- 200,000 a year, one for each strut channel nut. It presses the nut up against the channel's lips until the screw is tightened.
- Datum: the nut's flat back, on the screw axis.
- Nut: collar 12 mm in diameter, level with the back, in a ring 1.5 mm deep and 1.2 mm wide at its floor. The spring must hold to this collar by itself.
- Channel floor, parallel to the back: 3.6 to 4.8 mm away in use, and only 2.9 mm while the nut is being turned in.
- Everything passes a 22.2 mm wide mouth.
- A 9.5 mm screw passes through the middle.
- Force: hold 36 g in an upright channel by friction; no more than 30 N at 2.9 mm.
- Assembly: a 14 mm sleeve pushes the held end home from the floor side.
- Indoors, some condensation.

The 2.9 mm gap rules out a straight coil, since three open turns of 1.1 mm wire stack to 3.3 mm. Here each turn is 0.9 mm larger in radius than the last, so the turns nest and close to about 2.4 mm. The widest is about 21.6 mm over the wire, inside the mouth.

Hard drawn spring wire is coiled cold, flat turn first, then zinc plated and baked. That first turn is 11.5 mm inside. Sprung over the 12 mm collar it bends to 206,000 × 0.55 × (1/6.3 − 1/6.55) = 686 MPa, which such wire stands, and it grips. The wire climbs clear of the ring before it swings outward. The open turns are at least 14.9 mm inside, so the sleeve passes; it needs a relief where the wire crosses.

Free height is 16.5 mm above the nut's back. At about 0.8 N/mm, the force in use is at least 9 N, ample for 36 g. The last turn has a pitch of only 2 mm and makes a nearly flat foot.

The part in FreeCAD (millimetres):

```python
"""Spring. At its free length; the flat turn lies on z = 0, the floor of the nut's ring.

The nut's back is at z = 1.5, and the channel's floor is towards +z.
"""

import FreeCAD as App
import Part
from FreeCAD import Vector
from math import cos, radians, sin

COLLAR_D = 12
WIRE_D = 1.1
SEAT_GRIP = 0.5  # the flat turn is drawn as coiled, so much smaller across than the collar
SEAT_R = (COLLAR_D - SEAT_GRIP + WIRE_D) / 2
FIRST_R = 8
WIDENING = 0.9  # of the radius, a turn
HALF_TURN_PITCHES = (8.5, 5.5, 5.5, 2, 2)
COILS = [  # degrees, mean radius, pitch
    (140, SEAT_R, 0),  # in the seat
    (140, SEAT_R, 0),
    (80, SEAT_R, 7),  # up out of the seat
    (15, 13, 10),  # outward, so that a sleeve can push the flat turn home through the others
    (75, SEAT_R, 6),
    (100, FIRST_R, 7),
    *[(180, FIRST_R + WIDENING * half / 2, pitch) for half, pitch in enumerate(HALF_TURN_PITCHES, 1)],
]


def coil_points():
    """The middle line of the spring's wire, from the tip of its flat turn."""
    points, start = [Vector(SEAT_R, 0, WIRE_D / 2)], 0
    for arc, radius, pitch in COILS:
        centre = points[-1] - Vector(cos(radians(start)), sin(radians(start)), 0) * radius
        steps = round(arc / 10)
        for turned in (arc * (i + 1) / steps for i in range(steps)):
            a = radians(start + turned)
            points.append(centre + Vector(radius * cos(a), radius * sin(a), pitch * turned / 360))
        start += arc
    return points


curve = Part.BSplineCurve()
curve.interpolate(coil_points())
path = curve.toShape()

start_point = path.valueAt(path.FirstParameter)
start_direction = path.tangentAt(path.FirstParameter)
profile = Part.Wire(Part.makeCircle(WIRE_D / 2, start_point, start_direction))

spring = Part.Wire(path).makePipeShell([profile], True, False)

result = spring
Part.show(result)
```
